This is the rear cap of a servo motor, over the encoder's electronics, with the encoder's cable connector on top. Datum: joint face z = 0, shaft axis, z to the rear.
- Motor: a spigot for a 74 mm bore, 5 high, with an O-ring in it; four M4 x 10 screws on a 75 mm square.
- Keep free inside: 60 mm across, up to z = 32, for board and wires.
- Connector: looks up, centred at z = 19.5. Flange 30 mm square, M3 x 8 screws on a 23 mm square, round tail 16 mm across, reaching 6 mm below the flange with its solder cups. Its 1 mm gasket is to be squeezed to 0.8.
- IP65, also past the connector's screws.
- Handling: plugs are pulled, and parcels dropped.
- The cover comes off for service.
- Yearly need: 10,000.

A closed cup with a flat on top suits die casting in A380, which also takes the knocks of a parcel. The joint is bored and faced, the pad milled.

The cup is 80 mm across, which leaves 3 mm round the 74 mm bore. It is 36 mm long, with a 3 mm roof, so the inside ends at 33. The bore is 6 mm deep for a 5 mm spigot, so the faces meet first, and its mouth is chamfered so the O-ring is not cut. A flange 85 mm square and 4 thick takes the M4 screws.

The connector stands on a pad 32 mm wide, 43 mm above the axis. A ring 0.8 mm high round its 17 mm hole stops the flange metal to metal, so the gasket is squeezed by exactly 20 %. The M3 threads are blind, 5.5 mm deep, with about 1 mm of metal left below the drill, so no water can follow the screws inside.

The model, in build123d:

```python
"""Encoder cover."""

import math
from build123d import *

COVER_Z = 168
LENGTH = 204
COVER_L = LENGTH - COVER_Z
DRAFT = 1.5
CAST_R = 1.2
WEB = 4
LEAD_IN = 0.5
CLEAR = {3: 3.4, 4: 4.5, 5: 5.5}  # clearance holes
PITCH = {3: 0.5, 4: 0.7, 5: 0.8, 6: 1}
REGISTER_L = 5
COVER_D, COVER_BORE, COVER_WALL, COVER_EDGE_R = 80, 74, 3, 4
COVER_FLANGE = 85
COVER_HOLES = 75
PAD_W, PAD_Y, SIGNAL_Z, SIGNAL_THREAD_L = 32, 43, 187.5, 5.5
GASKET_GAP = 0.8
STOP_W = 1.25
SIGNAL = dict(flange=30, t=2.5, holes=23, shell=21, high=16, insert=14, hole=17, cap=25, cap_h=10, tab=19, loop=20, screw=8)
BASE = (Align.CENTER, Align.CENTER, Align.MIN)


def lean(height, draft):
    """How far a drafted wall leans over its height."""
    return height * math.tan(math.radians(draft))


def square_of(pitch):
    return [(x * pitch / 2, y * pitch / 2) for x, y in ((1, 1), (-1, 1), (-1, -1), (1, -1))]


def on_top(y, z):
    """A face that looks up, at that height and station; its own y points to the front."""
    return Plane((0, y, z), x_dir=(1, 0, 0), z_dir=(0, 1, 0))


def outline(points, plane=Plane.XY):
    """A polygon; a third number rounds that corner."""
    with BuildSketch() as sketch:
        with BuildLine():
            Polyline(*[p[:2] for p in points], close=True)
        make_face()
        for x, y, radius in (p for p in points if len(p) == 3):
            fillet(sketch.vertices().sort_by_distance((x, y, 0))[0], radius)
    return plane * sketch.sketch


def section(points):
    """Half a section of (radius, z) points, to revolve about z."""
    return outline(points, Plane.XZ)


def mouth(bore, face, way):
    """The lead-in that lets an O-ring into a bore, from the face inward."""
    return [(bore / 2 + LEAD_IN, face), (bore / 2, face + way * 2 * LEAD_IN)]


def tapped(d, depth):
    """A blind thread below z = 0, with three pitches of drilled hole and the drill's point under it."""
    core, drilled = (d - PITCH[d]) / 2, depth + 3 * PITCH[d]
    return revolve(section([(0, 0), (d / 2, 0), (d / 2, -depth), (core, -depth), (core, -drilled), (0, -drilled - lean(core, 20))]), Axis.Z, mode=Mode.PRIVATE)


def socket_for(bore):
    """The bore that takes a register and its O-ring, from its mouth."""
    return [*mouth(bore, 0, 1), (bore / 2, REGISTER_L + 1), (bore / 2 - 0.5, REGISTER_L + 1)]


r, roof, pad, socket, thread = COVER_D / 2, COVER_L - COVER_WALL, PAD_W / 2, socket_for(COVER_BORE), tapped(3, SIGNAL_THREAD_L)
with BuildPart() as cover:
    with BuildSketch():
        RectangleRounded(COVER_FLANGE, COVER_FLANGE, (COVER_FLANGE - COVER_HOLES) / 2)
    extrude(amount=COVER_L + 1, taper=DRAFT)
    revolve(section([(0, 0), (COVER_D, 0), (COVER_D, WEB), (r, WEB, CAST_R), (r - lean(COVER_L - WEB, DRAFT), COVER_L, COVER_EDGE_R), (0, COVER_L)]), Axis.Z, mode=Mode.INTERSECT)
    # the receptacle's pad: drafted flanks, a milled top
    foot = pad + lean(COVER_L, DRAFT)
    extrude(outline([(-foot, 0), (foot, 0), (pad, COVER_L), (-pad, COVER_L)], Plane.XZ.offset(-PAD_Y)), PAD_W / 2, dir=(0, -1, 0))
    revolve(section([(0, 0), *socket, (socket[-1][0] - lean(roof - REGISTER_L, 2), roof, 2), (0, roof)]), Axis.Z, mode=Mode.SUBTRACT)
    with Locations(*square_of(COVER_HOLES)):
        Hole(CLEAR[4] / 2)
    with Locations(on_top(PAD_Y, SIGNAL_Z - COVER_Z)):
        Cylinder(SIGNAL["hole"] / 2 + STOP_W, GASKET_GAP, align=BASE)  # the ring that the receptacle stands on
        Cylinder(SIGNAL["hole"] / 2, PAD_W, mode=Mode.SUBTRACT)
        with Locations(*square_of(SIGNAL["holes"])):
            add(thread, mode=Mode.SUBTRACT)  # blind, so that no water passes the screws

result = cover.part
```
